- Joins a measuring head to the end of a hollow aluminium arm. 80 a year.
- Datum: the arm's axis at its end face; y to the rear, z up.
- Arm: 100 wide and 110 high, with 12 mm chamfers along its two front edges. M5 threads at y -37 and 38, z ±43.
- Head: a tube 80 outside and 72 inside, on the same axis, its end 12 ahead of the arm. Three countersunk M3 screws pass through its wall 6 from that end, at the top and both sides.
- A cable with its plug is drawn through to service the head.
- Load: about 3 kg, centred 150 ahead of the arm.
- The head must return to the same place after removal. Workshop air.

The head has to come off and go back true, so a spigot centres it and screws hold it. But the spigot is round and doesn't set the head's turn about the axis. The M3 screws alone would set it too loosely: their countersunk heads centre themselves in the tube's holes, but M3 threads have up to 0.1 mm of play each way. At a radius of 38 that is up to 0.15°, or 0.26 mm at 100 from the axis. So a 3 x 12 dowel pin is pressed 8 deep into the spigot's underside, 6 from the plate, and its other 4 mm stand in a slot in the tube. That slot is asked of the tube's designer: in its underside, 3.01 to 3.02 wide and 8 long, open at its end. The slot leaves up to 0.01 mm each way and the spigot 0.02, so the turn is held within 0.03 / 38, or 0.05°, which is 0.08 mm at 100 from the axis. To take up that play too, the head is turned the same way against the pin each time the screws are tightened. The pin's hole is reamed to 2.985 to 2.995 mm, right through the wall, so that no air is trapped behind the pin. Making plate and spigot from one block avoids a joint. The outline isn't round, so the piece is milled.

A 12 mm plate follows the arm's outline. The spigot is 71.96 mm across, 0.04 under the tube's bore, and 12 mm long. A 48 mm hole lets the plug through and leaves 12 mm of wall, enough for blind M3 threads from the side.

The load is only 3 x 9.81 x 0.15 = 4.4 N m, so stiffness and fit set the sizes. The four M5 heads are sunk flush in the plate's corners, outside the 80 mm tube, so the nose can be taken off the arm with the head still on it. That loses the head's place, though: nothing locates the plate on the arm, and the 5.5 mm holes let it shift 0.25 mm each way. For service the head comes off at the spigot; if the nose has been off, the probe is calibrated again before measuring.

CAD program (build123d, mm):

```python
"""Ram nose. x runs ahead along the arm's axis, and the arm's end face lies at x = -152."""

import math
from dataclasses import dataclass, replace
from build123d import *

RAM_W = 100
RAM_H = 110
RAM_CHAMFER = 12
RAM_FROM = -152
NOSE_T, NOSE_SPIGOT = 12, 12
HEAD_D = 80
HEAD_BORE = 72
A_AT = -60
CLOCK = 45  # the head's frame is turned so far about the arm's axis; the screws' angles in ring_fix make up for it
PLAY = 0.04  # on the diameter of spigots
PIN_HOLE = 2.99  # reamed, tight for the 3 x 12 dowel pin that sets the head's turn; 4 of it stand out
THREAD = {2: (0.4, 2.4, 3.8, 1.5), 3: (0.5, 3.4, 5.5, 2.5), 4: (0.7, 4.5, 7, 3), 5: (0.8, 5.5, 8.5, 4), 6: (1, 6.6, 10, 5),
          8: (1.25, 9, 13, 6), 12: (1.75, 13.5, 18, 10), 16: (2, 17.5, 24, 14), 24: (3, 26, 36, 19)}
X = Vector(1, 0, 0)
Z = Vector(0, 0, 1)
UP, DOWN = (Align.CENTER, Align.CENTER, Align.MIN), (Align.CENTER, Align.CENTER, Align.MAX)
CAP = "Cap screw"
DOME = "Button screw"
SUNK = "Countersunk screw"


def frame(origin, z, x=None):
    return Plane(origin=origin, z_dir=z, x_dir=x).location


def spots(normal, points):
    return [frame(p, normal) for p in points]


def polar(radius, angle):
    return radius * math.cos(math.radians(angle)), radius * math.sin(math.radians(angle))


@dataclass
class Fix:
    """A set of like screws. Each place lies on the tapped face and looks toward the head; grip is what the screw clamps."""
    kind: str
    m: int
    length: float
    grip: float
    places: list

    def at(self, *frames):
        return replace(self, places=[f * p for f in frames for p in self.places])

    def lifted(self, by):
        return [p * Pos(0, 0, by) for p in self.places]

    def topped(self, grip, length=8, kind=DOME):
        """The screws that go into these standoffs."""
        return Fix(kind, self.m, length, grip, self.lifted(self.length))


RAM_PORTS = [(y, z) for y in (-37, 38) for z in (-43, 43)]
NOSE_FIX = Fix(CAP, 5, 16, NOSE_T - 5.5, spots(X, [(RAM_FROM, y, z) for y, z in RAM_PORTS]))
A_CARTRIDGE = frame((A_AT, 0, 0), X, Z) * Rot(0, 0, -CLOCK)
SLEEVE_L = A_AT - RAM_FROM - NOSE_T


def ring_fix(z):
    """Three screws round a housing, into the spigot inside it."""
    return Fix(SUNK, 3, 10, (HEAD_D - HEAD_BORE) / 2, [frame((*polar(HEAD_BORE / 2, a), z), (*polar(1, a), 0)) for a in (CLOCK - 90, CLOCK, CLOCK + 90)])


SLEEVE_FIX = ring_fix(NOSE_SPIGOT / 2 - SLEEVE_L)


def drill(places, d, depth):
    with Locations(*places):
        Cylinder(d / 2, depth, align=DOWN, mode=Mode.SUBTRACT)


def turned(profile):
    """The solid that the outline (r, z) sweeps about z."""
    return Solid.revolve(Face(Wire.make_polygon([(r, 0, z) for r, z in profile])), 360, Axis.Z)


def sink(places, profile):
    with Locations(*places):
        add(turned(profile), mode=Mode.SUBTRACT)


def tap(fix, through=None):
    """Tapped holes for these screws: through a wall, or blind, with the thread two pitches and the drill four past the tip."""
    if through:
        return drill(fix.lifted(0.5), fix.m, through + 0.5)
    pitch = THREAD[fix.m][0]
    deep, core = fix.length - fix.grip + 2 * pitch, round(fix.m - pitch, 1) / 2
    end = deep + 2 * pitch
    sink(fix.places, [(0, 0.5), (fix.m / 2, 0.5), (fix.m / 2, -deep), (core, -deep), (core, -end), (0, -end - 0.6 * core)])


def clear(fix, sunk=0.0, d=None):
    """Clearance holes for these screws, countersunk or counterbored as their heads need."""
    r, head = (d or THREAD[fix.m][1]) / 2, THREAD[fix.m][2] / 2 + (0.5 if fix.m < 8 else 1)
    if fix.kind == SUNK:
        head = round(1.12 * fix.m, 2)
        top = [(r, fix.grip - head + r), (head, fix.grip), (head, fix.grip + 1), (0, fix.grip + 1)]
    elif sunk:
        top = [(r, fix.grip), (head, fix.grip), (head, fix.grip + sunk), (0, fix.grip + sunk)]
    else:
        top = [(r, fix.grip), (0, fix.grip)]
    sink(fix.places, [(0, -0.5), (r, -0.5), *top])


def outline(points, plane=Plane.XY):
    """A sketch through these corners; a third number rounds that corner."""
    with BuildSketch(mode=Mode.PRIVATE) as sketch:
        area = sum(a[0] * b[1] - b[0] * a[1] for a, b in zip(points, [*points[1:], points[0]]))
        Polygon(*[p[:2] for p in (points if area > 0 else points[::-1])], align=None)
        for x, y, r in (p for p in points if len(p) > 2):
            fillet(sketch.vertices().sort_by_distance((x, y, 0))[0], r)
    return plane * sketch.sketch


def ram_edge(out=0.0, stock=0.0):
    """The ram's outline (y, z); stock lies on its back, which is milled."""
    w, h, c = RAM_W / 2 + out, RAM_H / 2 + out, RAM_CHAMFER
    return [(w + stock, -h), (w + stock, h), (c - w, h, 6), (-w, h - c, 6), (-w, c - h, 6), (c - w, -h, 6)]


r, z = (HEAD_BORE - PLAY) / 2, -SLEEVE_L
with BuildPart() as nose:
    extrude(outline(ram_edge(), Plane.YZ.offset(RAM_FROM)), NOSE_T)
    with Locations(A_CARTRIDGE * Pos(0, 0, z)):
        Cylinder(r, NOSE_SPIGOT, align=UP)
    drill([A_CARTRIDGE * Pos(0, 0, z + NOSE_SPIGOT)], 48, NOSE_SPIGOT + NOSE_T)
    clear(NOSE_FIX, NOSE_T - NOSE_FIX.grip)
    tap(SLEEVE_FIX.at(A_CARTRIDGE))
    drill([frame((RAM_FROM + NOSE_T + NOSE_SPIGOT / 2, 0, -HEAD_D / 2), -Z)], PIN_HOLE, HEAD_D / 2)  # from below, through the spigot's wall

result = nose.part
```
